When a breaker's springs are charged by hand, a holding pawl keeps the ratchet wheel from running back. The pawl rocks on a long pin and must stay in line with the wheel, which is 8 mm wide like the pawl itself. Something has to fill the pin's length between the pawl and the frame.
- Pin: 9.9 mm across, fixed.
- From the frame's face to the pawl's face: 45 mm. The pawl must still rock freely.
- The pawl's return spring crosses above the pin. With the pawl lifted, its coils come to 7.8 mm from the pin's axis.
- Side load: a few newtons.
- Indoors, greased, 10,000 operations.
- 1,500 a year.

A loose spacer on the pin is enough, as it only has to stop the pawl from wandering off the wheel. I part it from drawn S235 tube, 14 mm outside and 10 mm inside. Bore and outside come finished from the mill, so the lathe only faces the ends and cuts to length.

The 10 mm bore slips over the 9.9 mm pin. The length is 44.9 mm, which is 0.1 mm less than the space, so the pawl still rocks freely.

The outside matters because of the return spring. A 7 mm radius stays 0.8 mm clear of the coils when the pawl is lifted, where a 16 mm tube would rub on them. The 2 mm wall gives the pawl a ring to run against. Zinc plating protects the sleeve.

The model, in OpenSCAD:

```openscad
// Pawl sleeve.

$fn = 96;

PLAY = 0.1;  // the sleeve is this much shorter than its space
FRAME_T = 4;
MIDDLE_FRAME = -38;
RATCHET_T = 8;
RATCHET_X = -95;

PIN_SLEEVE = [14, 10];  // outside, bore

module tube(outside, bore, length) {
    linear_extrude(length)
        difference() {
            circle(d = outside);
            circle(d = bore);
        }
}

tube(PIN_SLEEVE[0], PIN_SLEEVE[1], MIDDLE_FRAME - FRAME_T - RATCHET_X - RATCHET_T - PLAY);
```
